- Holds the fixed axle on which a walking robot's middle legs rock.
- Datum: top face of the deck, on the centre line, mm. The deck is 3 thick.
- Passes down through a slot 20.2 × 5.4 in the deck, whose middle 17 is widened to 13.4 to let the axle and the legs' plates through. Two 2.2 × 9.5 tapping screws come up through the deck at ±14.
- Axle: steel dowel, 4 × 12, centred 13 below the datum, gripped so that it cannot turn or creep.
- The legs' two plates run on the dowel either side, inner faces 6 apart, with a 0.3 shim at each side.
- A spacer between those plates swings down to 8 above the datum, near ±18.
- The dowel is pushed sideways with 12 N, reversing at every step.
- Indoors, dry. 300 a year.

A press fit and screws into the edge of a sheet both need a tough plastic, so this is 5 mm acetal. Acrylic would be likely to crack at either. The outline is laser cut, and the holes are drilled in a jig that locates on the ears and tenon, because the axle's position sets how the legs sit.

The dowel seat is 3.95 mm for the 4 mm dowel. At 5 mm thick, the block and its two shims leave 0.4 mm of total side play between the plates.

Ears reach 18 mm each side and rest on the deck. They are 7 mm high, which gives each screw 6.5 mm of grip and stays 1 mm under the swinging spacer. The 1.7 mm pilot holes run right through them.

Below the 20 mm tenon the block tapers, which leads it into the slot. Where it leaves the deck, the sideways push gives 12 × 10 / (5 × 20² / 6) = 0.4 MPa.

CAD program (FreeCAD, mm):

```python
"""Pivot block, drawn flat: y is the height above the floor, with the deck's top face (the brief's datum) at y = 33; the thickness runs from z = 0 to 5."""

import FreeCAD as App
import Part
from FreeCAD import Vector

SHEET = 3
BELLY_Z = 30
DECK_Z = BELLY_Z + SHEET
ROCKER_Z = 20
DOWEL_SEAT = 3.95
BLOCK_T, TENON_HALF, BLOCK_SCREW_X, PILOT_D, PILOT_DEPTH = 5, 10, 14, 1.7, 7  # acetal sheet, 4.75 to 5.25
KEEL_HALF = 5.5
KEEL_TIP = [(KEEL_HALF, ROCKER_Z - KEEL_HALF / 2), (KEEL_HALF / 2, ROCKER_Z - KEEL_HALF)]
EAR_HALF, EAR_TOP = 18, DECK_Z + PILOT_DEPTH
DECK_CORNER = 1.5


def both_sides(half):
    """A half outline at +x, closed by its mirror image."""
    return half + [(-x, y) for x, y in reversed(half)]


def pilots(depth):
    """Holes for two tapping screws, up from the face that stands on the lower deck."""
    return [
        Part.makeCylinder(PILOT_D / 2, depth, Vector(x, DECK_Z, BLOCK_T / 2), Vector(0, 1, 0))
        for x in (-BLOCK_SCREW_X, BLOCK_SCREW_X)
    ]


drilled = True

half = [*reversed(KEEL_TIP), (TENON_HALF, BELLY_Z), (TENON_HALF, DECK_Z), (EAR_HALF, DECK_Z), (EAR_HALF, EAR_TOP)]
# hangs through the deck between the rocker's plates; its taper leads it into the mortise
points = [Vector(x, y, 0) for x, y in both_sides(half)]
flat = Part.Face(Part.makePolygon(points + points[:1]))
block = flat.extrude(Vector(0, 0, BLOCK_T))
corners = [e for e in block.Edges if e.BoundBox.ZLength > BLOCK_T / 2 and abs(e.CenterOfMass.y - DECK_Z) > 0.01]
block = block.makeFillet(DECK_CORNER, corners)
if drilled:
    block = block.cut(Part.makeCylinder(DOWEL_SEAT / 2, BLOCK_T, Vector(0, ROCKER_Z, 0)))
    for hole in pilots(PILOT_DEPTH):
        block = block.cut(hole)

result = block
Part.show(result)
```
